Each axle of our rover has an upper and a lower beam, held apart by two posts that also tie them to the hull's side wall. Please design the post; we need 8 a year.

Datum: the wall's inner face, at axle height. The beams are 56 mm wide, and their facing sides lie 45 mm above and below. Each has two 6.6 mm holes, 18 mm fore and aft of the axle, and a 6.02 mm dowel hole between them, all 7.5 mm from the wall. The wall has four 6.6 mm holes on a 36 mm square about the axle.

Further out, a steering knuckle 89.9 mm high turns between the beams on bearings that must stay in line.

The post passes up to 1,500 N upward from beams to wall when one wheel hits a bump. Wheel torque pushes the beams fore and aft against each other with 390 N. The beams carry their own bending.

The post is a gauge as much as a strut: its length sets the knuckle's play of 0.1 mm. So it is milled from 6061-T6 flat bar to 90 mm between its end faces, and 56 mm wide like the beams.

A bore of 5.98 mm in each end grips a 6 mm dowel that keeps the beams' bearings in line. Beside it are two M6 threads, 20 mm deep. At 15 mm thick, the row of holes lies in the middle of the section.

The beams' push racks each end with 390 × 90 / 2 = 17,600 N mm. Over the 36 mm between the screws that is about 490 N, little for M6.

Four M6 threads go through the face for the wall's screws, each with about 375 N of shear from the bump. The beams' push also turns the post on the wall with 390 × 90 = 35,100 N mm, about 345 N on each screw at 25.5 mm from the middle. Together that makes up to 670 N on the worst screw, still little for M6. The end threads stop 4 mm short of the wall's threads. A 34 mm hole in the middle takes out 37 g and leaves 5 mm to the nearest thread.

CAD program (FreeCAD, mm):

```python
"""Axle post. The wall's inner face is z = 0 and the post lies on its -z side; y is up, from axle height."""

import FreeCAD as App
import Part
from FreeCAD import Vector

GRIP = 0.02
BEAM_GAP = 90
BEAM_W = 56
BEAM_DOWEL, BEAM_DOWEL_DEPTH = (6, 20), 12  # one in each end of a post keeps the two beams' bearings in line
AXLE_POST_T, AXLE_POST_WINDOW, AXLE_POST_SCREW, AXLE_POST_TAP = 15, 34, 18, 20
Y = Vector(0, 1, 0)
SIDES = (-1, 1)

post = Part.makeBox(BEAM_W, BEAM_GAP, AXLE_POST_T, Vector(-BEAM_W / 2, -BEAM_GAP / 2, -AXLE_POST_T))
holes = [Part.makeCylinder(AXLE_POST_WINDOW / 2, AXLE_POST_T, Vector(0, 0, -AXLE_POST_T))]
for x in SIDES:
    for y in SIDES:
        holes.append(Part.makeCylinder(3, AXLE_POST_T, Vector(x * AXLE_POST_SCREW, y * AXLE_POST_SCREW, -AXLE_POST_T)))
for s in SIDES:
    end = Vector(0, s * BEAM_GAP / 2, -AXLE_POST_T / 2)
    for x in SIDES:
        holes.append(Part.makeCylinder(3, AXLE_POST_TAP, end + Vector(x * AXLE_POST_SCREW, 0, 0), Y * -s))
    holes.append(Part.makeCylinder((BEAM_DOWEL[0] - GRIP) / 2, BEAM_DOWEL_DEPTH, end, Y * -s))

result = post.cut(holes)
Part.show(result)
```
